Design the lifting point for the cover of an oil-filled transformer, which is lifted complete by a crane.

- Four lifting points stand on the flat steel cover at x = ±335, y = ±60 mm from its middle. The cover is 5 mm thick, with a 10 mm steel bar beneath each pair.
- The slings run to a hook above the middle, at up to 30° from the vertical.
- Two opposite points may have to carry the whole weight: 4,850 N upward on each, plus the sling's sideways pull.
- Shackle pins are 22 mm in diameter.
- Outdoors, for decades.
- Yearly need: 4,000.

A flat plate, laser-cut from 10 mm S235 and welded upright on the cover, does this without bending or machining. Its 60 mm width points along x, because the slings pull almost that way: only atan(60 / 335) = 10° off.

The eye is 30 mm, so a 22 mm shackle pin enters easily, and its centre is 43 mm up. At 30° the sideways pull is 4,850 × tan 30° = 2,800 N. At the foot this gives about 20 MPa of bending along the plate, 28 MPa across it, as the pin bears on the eye's top edge 56 mm up, and 8 MPa of tension, so 56 MPa in all. Beside the eye 30 × 10 mm of steel remain, which the 5,600 N in the sling load to 19 MPa.

The plate is 72 mm high, leaving 14 mm above the eye. The upper corners are cut off by 11 mm. That removes the points that would catch a sling, and still leaves more steel there than above the eye. Tumbling rounds the edges for the paint.

The part in build123d (millimetres):

```python
"""Lifting lug. The origin is the middle of its foot, on the cover's top."""

from build123d import *

LUG_W = 60
LUG_H = 72
LUG_T = 10
LUG_CHAMFER = 11
LUG_EYE = 30
LUG_EYE_Z = 43


def holes(d, points, plane=Plane.XY):
    """Through holes, square to the plane."""
    with Locations(plane), Locations(*points):
        Hole(d / 2)


with BuildPart() as piece:
    with BuildSketch(Plane.XZ) as plate:
        Rectangle(LUG_W, LUG_H, align=(Align.CENTER, Align.MIN))
        chamfer(plate.vertices().group_by(Axis.Y)[-1], LUG_CHAMFER)
    extrude(amount=LUG_T / 2, both=True)
    holes(LUG_EYE, [(0, LUG_EYE_Z)], Plane.XZ)

result = piece.part
```
